Each drive wheel of a small robot sits on a swing arm that is also its gearbox. This part closes the box and carries the arm's outer pivot. Origin: the pivot's axis, at the box's open rim; x runs to the wheel axle, z outward.

- The rim follows a hull round a 15 mm radius at x = 0 and a 21.2 mm radius at x = 55.
- Holes for 2.2 mm screws lie at x = 14, y = ±18.3 and x = 69.5, y = ±17.5.
- Gear pins of 2.5 mm at x = 14 and 33 end at z = 1.6. The second bears on the cover with up to 20 N.
- The axle's 6 mm tail turns at x = 55. Its 8 mm shoulder pushes outward with up to 15 N.
- The pivot turns in an 8.3 mm half bearing, in a wall whose inner face is at z = 5.2 and outer face at z = 7.2.
- Left and right arms are mirror images; 200,000 covers a year.

Stiffness decides the material, because this lid sets the gears' centres together with the box. I use nylon with 30% glass and injection mould it. The glass may wear the axle's tail, which is to be tested.

The plate is 2.5 mm thick. Both pins enter through holes and are held over 2 mm, so 20 N gives 20 / (2.5 × 2) = 4 MPa. Low bosses round the holes rise 0.4 mm into the box. A pin of this length, 14 mm, may be 0.5 mm too long, and in a blind hole that ended at z = 1.6, just where the pins do, it would hold the lid as far off the rim. So both holes go right through the plate, which leaves 0.9 mm beyond the pins' nominal ends; the pins are pressed into the box and stay put. The axle's tail runs in a 6.2 mm hole, and the plate round it takes the shoulder's push.

The pivot is an 8 mm stub on an 11 mm boss. The boss ends 0.2 mm short of the housing's wall. A 4.6 mm bore from inside hollows the boss and ends 0.8 mm into the stub, so there is no thick lump at the stub's root to sink.

Everything is symmetrical about the line from pivot to axle, so one tool serves both arms.

CAD program (CadQuery, mm):

```python
"""Arm cover. The box's open rim, z = 0 in the brief, lies at z = 13.2 here."""

import math
import cadquery as cq

DRAFT = 1
SMALL_BOSS = 4.8
SMALL_CLEAR = 2.5
PLAY = 0.2
ARM_L = 55
ARM_FRONT_R = 15
ARM_REAR_R = 21.2
ARM_RIM = 13.2
ARM_LID = 15.7
ARM_EARS = [(x, side * y) for x, y in ((14, 18.3), (69.5, 17.5)) for side in (1, -1)]
WHEEL_STAGES = [(0.5, 12, 44), (0.5, 14, 62), (0.8, 12, 43)]  # module, pinion, wheel: 58.2 to 1
GEAR_TOP = 12.6
GEAR_PIN = 2.5
TRUNNION_D = 8
WHEEL_PINS = [sum(m * (a + b) / 2 for m, a, b in WHEEL_STAGES[:k]) for k in (1, 2)]


def level(z):
    return cq.Workplane("XY", origin=(0, 0, z))


def arm_plan(z):
    """The outline of a band round the arm's front and rear circles."""
    nx = (ARM_FRONT_R - ARM_REAR_R) / ARM_L
    ny = math.sqrt(1 - nx**2)
    return (
        level(z)
        .moveTo(ARM_FRONT_R * nx, ARM_FRONT_R * ny)
        .threePointArc((-ARM_FRONT_R, 0), (ARM_FRONT_R * nx, -ARM_FRONT_R * ny))
        .lineTo(ARM_L + ARM_REAR_R * nx, -ARM_REAR_R * ny)
        .threePointArc((ARM_L + ARM_REAR_R, 0), (ARM_L + ARM_REAR_R * nx, ARM_REAR_R * ny))
        .close()
    )


pins = [(x, 0) for x in WHEEL_PINS]
lid = ARM_LID - ARM_RIM
through = ARM_LID - GEAR_TOP

cover = (
    arm_plan(ARM_RIM).extrude(lid, taper=DRAFT)
    .union(level(ARM_RIM).pushPoints(ARM_EARS).circle((SMALL_BOSS + 0.4) / 2).extrude(lid, taper=DRAFT))
    .union(level(ARM_LID).circle(11 / 2).extrude(18.2 - ARM_LID, taper=DRAFT))
    .union(level(18.2).circle(TRUNNION_D / 2).extrude(21 - 18.2))
    .union(level(GEAR_TOP + PLAY).pushPoints(pins).circle(5.4 / 2).extrude(ARM_RIM - GEAR_TOP - PLAY))
    .cut(level(ARM_RIM).circle(4.6 / 2).extrude(19 - ARM_RIM, taper=DRAFT))
    .cut(level(GEAR_TOP).pushPoints(pins).circle((GEAR_PIN + 0.05) / 2).extrude(through))  # right through, since a pin may be 0.5 too long
    .cut(level(GEAR_TOP).center(ARM_L, 0).circle((6 + PLAY) / 2).extrude(through))
    .cut(level(GEAR_TOP).pushPoints(ARM_EARS).circle(SMALL_CLEAR / 2).extrude(through))
)

result = cover
```
